Needed 30,000 times a year, this part presses on the inside of a shoe's back, about 60 mm wide, to lengthen the shoe. It sits on a 12 mm steel sleeve that turns inside it and slopes up 12.5° to the rear, between a 21 mm collar and the 18 mm boss of a wheel, whose faces are 34.1 mm apart; a nylon washer, 20 mm across and 2 mm thick, lies against the collar, and the wheel's 33 mm rim begins 5.5 mm behind the boss's face. The shoe pushes with 100 N, up to 40 mm below the sleeve's axis, and may be damp.

The push lands well below the sleeve, so the block is a lever: 100 N × 40 mm = 4 N·m. I make it of beech with the grain upright, so that the bending runs along the fibres, and varnish it against damp. It is 94 mm high, up to 51 mm wide and 35 mm thick, with a rounded outline that the leather can bear on. It leans back 4° on the sleeve, which brings it nearer to upright in the shoe.

The bore is 12.5 mm, waxed, with 0.5 mm of play. It is 31 mm long, so the tipping load becomes about 130 N at each end.

A 21 mm spot face at the front seats the washer, and another at the back lets the wheel's boss in. They leave 1.2 mm of end play. Routing from front and back reaches everything.

CAD program (FreeCAD, mm):

```python
"""Heel block."""

import FreeCAD as App
import Part
from FreeCAD import Vector
from math import cos, radians, sin, tan

HEEL_ROWS = [(-60.5, 23, 19), (-45, 25.5, 24.5), (-22, 22.5, 30.5), (0, 19, 34.5), (17, 17.5, 35), (33.5, 16, 34)]
HEEL_LEAN = 4
HEEL_WIDEST = 9
HEEL_FULLNESS = (3, 3.6)
HEEL_TOP_EDGE = 2
HEEL_FOOT_EDGE = 5
HEEL_BORE = 12.5
SPOT_D = 21
FRONT_SPOT = 1.6
REAR_SPOT = 32.5
WHEEL_W = 10
COLLAR_D = 21
COLLAR_L = 10.5
BOSS_L = 5.5
WHEEL_L = BOSS_L + WHEEL_W


def section(at, half, low, high, mid, above, below):
    """A smooth outline, widest at mid. Fullness 2 is an ellipse, 5 nearly square."""
    points = []
    for angle in range(0, 360, 3):
        across, up = sin(radians(angle)), -cos(radians(angle))
        n, rise = (above, high - mid) if up > 0 else (below, mid - low)
        r = (abs(across) ** n + abs(up) ** n) ** (-1 / n)
        points.append(Vector(half * r * across, at, mid + rise * r * up))
    curve = Part.BSplineCurve()
    curve.interpolate(Points=points, PeriodicFlag=True)
    outline = curve.toShape()
    even = [outline.valueAt(outline.getParameterByLength(outline.Length * k / 24)) for k in range(24)]
    curve = Part.BSplineCurve()
    curve.interpolate(Points=even, PeriodicFlag=True, Parameters=list(range(25)))
    return Part.Wire([curve.toShape()])


def heel_form():
    """z runs along the sleeve, from where the front face passes the collar's lower edge, and y is up. The block leans back on the sleeve."""
    rows = [section(at, half, 0, thick, HEEL_WIDEST, *HEEL_FULLNESS) for at, half, thick in HEEL_ROWS]
    form = Part.makeLoft(rows, True, False, False, 8)
    top = max(form.Faces, key=lambda face: face.CenterOfMass.y)
    form = form.makeFillet(HEEL_TOP_EDGE, top.Edges)
    foot = min(form.Faces, key=lambda face: face.CenterOfMass.y)
    form = form.makeFillet(HEEL_FOOT_EDGE, foot.Edges)
    form.rotate(Vector(0, 0, 0), Vector(1, 0, 0), HEEL_LEAN)
    form.translate(Vector(0, 0, COLLAR_D / 2 * tan(radians(HEEL_LEAN))))
    return form


front = Vector(0, 0, FRONT_SPOT - COLLAR_L)
rear = Vector(0, 0, REAR_SPOT)

block = heel_form()
# spot face for the washer that the collar pushes
block = block.cut(Part.makeCylinder(SPOT_D / 2, COLLAR_L, front))
# spot face for the wheel's boss
block = block.cut(Part.makeCylinder(SPOT_D / 2, WHEEL_L, rear))
block = block.cut(Part.makeCylinder(HEEL_BORE / 2, rear.z + WHEEL_L - front.z, front))

result = block
Part.show(result)
```
